Design one half of the clamp that holds a drone's arm tube between two flat decks; 8,000 are needed a year, and one piece should serve above and below the tube. The tube is 42 mm across; each deck is 2.28 mm thick, and its inner face lies 23 mm from the tube's axis. Measured from the tube's inboard end and from its axis, four M4 screws pass through both decks and both halves at 9 and 41 mm along and 26 mm to each side. Two 5 mm dowels per half, 12 mm long and flush with the deck's outer face, enter the deck at 25 mm along and 26 mm to each side, and a 3 mm dowel at 25 mm along, on the axis, keeps the tube from turning. A rotor lifts with 200 N, 690 mm outboard of the dowels, which puts about 1.4 kN along the arm on each 5 mm dowel.

The section is the same all along the tube, so I extrude it in 6063-T6, saw it at 50 mm and drill it in a jig. It is an arch between two posts. The posts are 9.5 mm wide and take screws and dowels; the arch is flattened by the deck's plane to 2 mm over the tube. The split face stops 0.5 mm short of the axis, so two halves leave a 1 mm gap for the screws to draw on. The hole pattern is symmetrical about the axis, so the same piece turned over makes the other half. The 5 mm dowels' holes are reamed 0.03 mm under size and 12 mm deep. With 9.7 mm of dowel in the seat, 1.4 kN bears at 1,400 / (5 × 9.7) = 29 MPa on average. The deck pushes at the middle of its thickness, 1.14 mm outside the seat, and so tilts the dowel; at the hole's mouth the pressure peaks at 1,400 × (4 × 9.7 + 6 × 1.14) / (5 × 9.7²) = 136 MPa. That is still under this alloy's yield of at least 170 MPa.

The part in build123d (millimetres):

```python
"""Arm seat. Half a clamp; the same piece, turned over, is the other half."""

from build123d import *

CLAMP_GAP = 0.5  # half of the gap that a split clamp's screws draw on
CLEAR = {3: 3.4, 4: 4.5, 5: 5.5}
TUBE_D = 42
ROOT_R = 85
SEAT_LENGTH, SEAT_WIDTH, SEAT_HALF, SEAT_POST, SEAT_WALL = 50, 62, 23, 9.5, 2.4
SEAT_SCREWS = [(r, t) for r in (94, 126) for t in (-26, 26)]  # along the arm and across it
SEAT_DOWEL, SEAT_DOWELS = (5, 12), [(110, t) for t in (-26, 26)]  # they take the arm's moment into the decks
DOWEL = (3, 6)
SEAT_DOWEL_R = 110


def facing(at, way):
    """A place whose z axis points that way; a hole is cut along it."""
    return Plane(at, z_dir=way).location


def outline(corners, plane=Plane.XY, radius=0):
    with BuildSketch(plane) as sketch:
        Polygon(*corners, align=None)
        if radius:
            fillet(sketch.vertices(), radius)
    return sketch.sketch


def turn(profile, axis="Z", mode=Mode.ADD):
    """Revolves a profile of (radius, place along the axis)."""
    plane, line = {"Z": (Plane.XZ, Axis.Z), "X": (Plane.YX, Axis.X)}[axis]
    revolve(outline(profile, plane), line, mode=mode)


def hole(at, along, d, depth, **more):
    """A drilled hole; more: flat bottom (angle=180), ream, tap and tap_depth."""
    return {"at": tuple(at), "along": tuple(along), "d": d, "depth": depth, **more}


def dowel_hole(at, along, d, depth):
    """Reamed 0.03 under its dowel."""
    return hole(at, along, d - 0.2, depth, ream=d - 0.03)


def drill(holes):
    cuts = []
    for h in holes:
        r, depth = h.get("ream", h["d"]) / 2, h["depth"]
        point = 0 if h.get("angle") == 180 else 0.6 * r
        mouth = [(h["tap"] / 2, 0), (h["tap"] / 2, h["tap_depth"]), (r, h["tap_depth"])] if "tap" in h else [(r, 0)]
        cuts.append(facing(h["at"], h["along"]) * turned([(0, 0), *mouth, (r, depth), (0, depth + point)]))
    add(cuts, mode=Mode.SUBTRACT)


def turned(profile, axis="Z"):
    with BuildPart() as part:
        turn(profile, axis)
    return part.part


DOWN = (0, 0, -1)
SEAT_HOLES = [*(hole((r - ROOT_R, t, SEAT_HALF), DOWN, CLEAR[4], SEAT_HALF + 2) for r, t in SEAT_SCREWS),
              *(dowel_hole((r - ROOT_R, t, SEAT_HALF), DOWN, SEAT_DOWEL[0], SEAT_DOWEL[1]) for r, t in SEAT_DOWELS), dowel_hole((SEAT_DOWEL_R - ROOT_R, 0, SEAT_HALF), DOWN, DOWEL[0], 4)]


def seat_section():
    """An arch over the tube between two posts for the screws."""
    with BuildSketch(Plane.YZ) as sketch:
        Circle(TUBE_D / 2 + SEAT_WALL)
        with GridLocations(SEAT_WIDTH - SEAT_POST, 0, 2, 1):
            Rectangle(SEAT_POST, 3 * SEAT_HALF)
        fillet([corner for corner in sketch.vertices() if 0 < corner.Y < SEAT_HALF and abs(corner.X) < SEAT_WIDTH / 2], 1)
        with Locations((0, (SEAT_HALF + CLAMP_GAP) / 2)):
            Rectangle(SEAT_WIDTH, SEAT_HALF - CLAMP_GAP, mode=Mode.INTERSECT)
        Circle(TUBE_D / 2, mode=Mode.SUBTRACT)
    return sketch.sketch


with BuildPart() as part:
    extrude(seat_section(), SEAT_LENGTH)
    drill(SEAT_HOLES)

result = part.part
```
